This arm carries one motor of a folding quadcopter and swings between two flat plates 7 mm apart; the same piece serves all four corners, upside down at two. From the pivot axis, with x outward, it meets a 5.96 mm journal at 0, an M3 lock screw at (-23.8, -2.1), an M3 pin when folded at (-14.6, -2.9), and the motor axis at x 147.8, with M3 screws on 16 to 19 mm circles and a shaft end to clear. When open, a fixed face stops its -y side, 7.5 mm from the centre line, from x -18.5 inward; after folding 51.5 degrees, a shoulder stops it at y -8.5 between x 4 and 7.4. Nothing may sweep more than 31 mm from the pivot on the inboard side. The motor pulls 38 N upward; 4,000 arms are needed a year, for outdoor use, as light as strength allows.

The plates fix the thickness at 7 mm, so strength has to come from width. I mill the arm from phenolic laminate, with the outer plies along the shank. At the root the shank is 15 mm wide and sees 38 x 138.5 / (15 x 7² / 6) = 43 MPa. The hub widens to 18.8 mm across the pivot, which keeps the section beside the 6 mm bore at 54 MPa, about half the laminate's strength. Outward the load falls, so the shank tapers to 12 mm before the 23 mm wide pad.

The hub's heel is an 8.5 mm arc round the pivot, which slides past the shoulder; the flat after it ends the fold. The tail stops at 29 mm and has a cut corner. Four radial slots take every motor circle from 16 to 19 mm, round a 6.5 mm shaft hole. Pivot and M3 holes have lead-ins on both faces, because either may lie on top.

The part in CadQuery (millimetres):

```python
"""Arm. Solid, with the outer plies along the shank. One outline serves all four corners: two arms lie turned over."""

import math
import cadquery as cq

ARM_T = 7  # the arms and stop blocks of a kit come from one sheet, so that they are equally thick
LEAD_IN = 0.3
M3_CLEAR = 3.2
WHEELBASE = 405
PIVOT_X, PIVOT_Y = 45, 33.5
ARM_ANGLE = 51.5  # open arm to the body's axis; it folds by as much
LOCK_X, LOCK_Y = 31.8, 13.6
PARK_X, PARK_Y = 30.4, 30.6  # empty in flight; a hole in the folded tail lines up with it, for a pin or tie
PIVOT_D = 6  # H7 in arm and main plate
COS, SIN = math.cos(math.radians(ARM_ANGLE)), math.sin(math.radians(ARM_ANGLE))
PIVOT_ALONG, PIVOT_ACROSS = PIVOT_X * COS + PIVOT_Y * SIN, PIVOT_X * SIN - PIVOT_Y * COS
REACH = math.sqrt((WHEELBASE / 2) ** 2 - PIVOT_ACROSS ** 2) - PIVOT_ALONG  # pivot to motor axis
LOCK_IN_ARM = ((LOCK_X - PIVOT_X) * COS + (LOCK_Y - PIVOT_Y) * SIN, (LOCK_Y - PIVOT_Y) * COS - (LOCK_X - PIVOT_X) * SIN)
PARK_IN_ARM = (PARK_X - PIVOT_X, PARK_Y - PIVOT_Y)
ROOT_HALF, NECK_HALF, HUB_HALF = 7.5, 6, 10.3
ROOT_X, HUB_FRONT, HUB_BACK = 9.3, 5, -4
TAIL_START, TAIL_END, TAIL_CHAMFER, TAIL_TIP_Y = -8, -29, 3.5, 1.5
HEEL_R, HEEL_FRONT = 8.5, 8  # the side of the hub that faces the body
ARM_INSIDE_R, ARM_EDGE_R = 1.8, 0.8
NECK_X, PAD_BACK, PAD_FRONT, PAD_POINT = -21, -9.5, 9, 32.5
PAD_HALF, TIP_R = 11.6, 5
WAIST_X, WAIST_DEPTH = 4, 1.5
MOTOR_CIRCLES = (16, 19)  # the 16 to 19 mm M3 pattern of 28xx and 31xx outrunners
MOTOR_SLOT_W, SHAFT_HOLE = 3.1, 6.5
OVAL_X, OVAL_L, OVAL_W = 14.7, 8.5, 5.6


def both_halves(left):
    return [*left, *[(x, -y) for x, y in reversed(left)]]


def rims(part, *diameters):
    """The edges of the holes of these diameters."""
    circles = part.edges("%CIRCLE")
    return circles.filter(lambda e: any(abs(2 * e.radius() - d) < 1e-6 for d in diameters))


def near(part, points):
    """The upright edges at these corners of the outline."""
    edges = part.edges("|Z").vals()
    return part.newObject(
        [min(edges, key=lambda e: math.hypot(e.Center().x - x, e.Center().y - y)) for x, y in points]
    )


root, neck, shoulder = (ROOT_X, ROOT_HALF), (REACH + NECK_X, NECK_HALF), (REACH + PAD_BACK, PAD_HALF)
waist = [(REACH + side * WAIST_X, PAD_HALF - WAIST_DEPTH) for side in (-1, 1)]
horns = [(REACH + x, PAD_HALF) for x in (-WAIST_X - WAIST_DEPTH, WAIST_X + WAIST_DEPTH, PAD_FRONT)]
point, hub = (REACH + PAD_POINT, 0), (HUB_FRONT, HUB_HALF)
heel, toe = (-math.sqrt(HEEL_R ** 2 - ROOT_HALF ** 2), -ROOT_HALF), (HEEL_FRONT, -HEEL_R)
heel_turn = math.acos(ROOT_HALF / HEEL_R)
heel_middle = (-HEEL_R * math.sin(heel_turn / 2), -HEEL_R * math.cos(heel_turn / 2))
hub_back, tail_start = (HUB_BACK, HUB_HALF), (TAIL_START, ROOT_HALF)
tail = [(TAIL_END, TAIL_TIP_Y), (TAIL_END, TAIL_CHAMFER - ROOT_HALF), (TAIL_END + TAIL_CHAMFER, -ROOT_HALF)]

shank = (
    cq.Workplane("XY")
    .moveTo(ROOT_X, 0)
    .lineTo(*root)
    .lineTo(*neck)
    .tangentArcPoint(shoulder, relative=False)
    .polyline([horns[0], *waist, *horns[1:], point], includeCurrent=True)
    .close()
    .extrude(ARM_T)
    .mirror("XZ", union=True)
)
# the round heel passes the stop block, and the flat after it ends the fold
pivot_end = (
    cq.Workplane("XY")
    .polyline([root, hub, hub_back, tail_start, *tail, heel])
    .threePointArc(heel_middle, (0, -HEEL_R))
    .lineTo(*toe)
    .lineTo(ROOT_X, -ROOT_HALF)
    .close()
    .extrude(ARM_T)
)
arm = shank.union(pivot_end)
arm = near(arm, [point]).fillet(TIP_R)
arm = near(arm, [*both_halves([root, *waist]), tail_start, heel, *tail]).fillet(ARM_INSIDE_R)
arm = near(arm, [*both_halves([shoulder, *horns]), hub, hub_back, toe]).fillet(ARM_EDGE_R)

motor_holes = (
    cq.Workplane("XY", origin=(REACH, 0, 0))
    .circle(SHAFT_HOLE / 2)
    .polarArray(sum(MOTOR_CIRCLES) / 4, 45, 360, 4)
    .slot2D((MOTOR_CIRCLES[1] - MOTOR_CIRCLES[0]) / 2 + MOTOR_SLOT_W, MOTOR_SLOT_W)
    .moveTo(OVAL_X, 0)
    .ellipse(OVAL_L / 2, OVAL_W / 2)
    .extrude(ARM_T)
)
pin_holes = (
    cq.Workplane("XY")
    .circle(PIVOT_D / 2)
    .pushPoints([LOCK_IN_ARM, PARK_IN_ARM])
    .circle(M3_CLEAR / 2)
    .extrude(ARM_T)
)
arm = arm.cut(motor_holes).cut(pin_holes)
arm = rims(arm, PIVOT_D, M3_CLEAR).chamfer(LEAD_IN)

result = arm
```
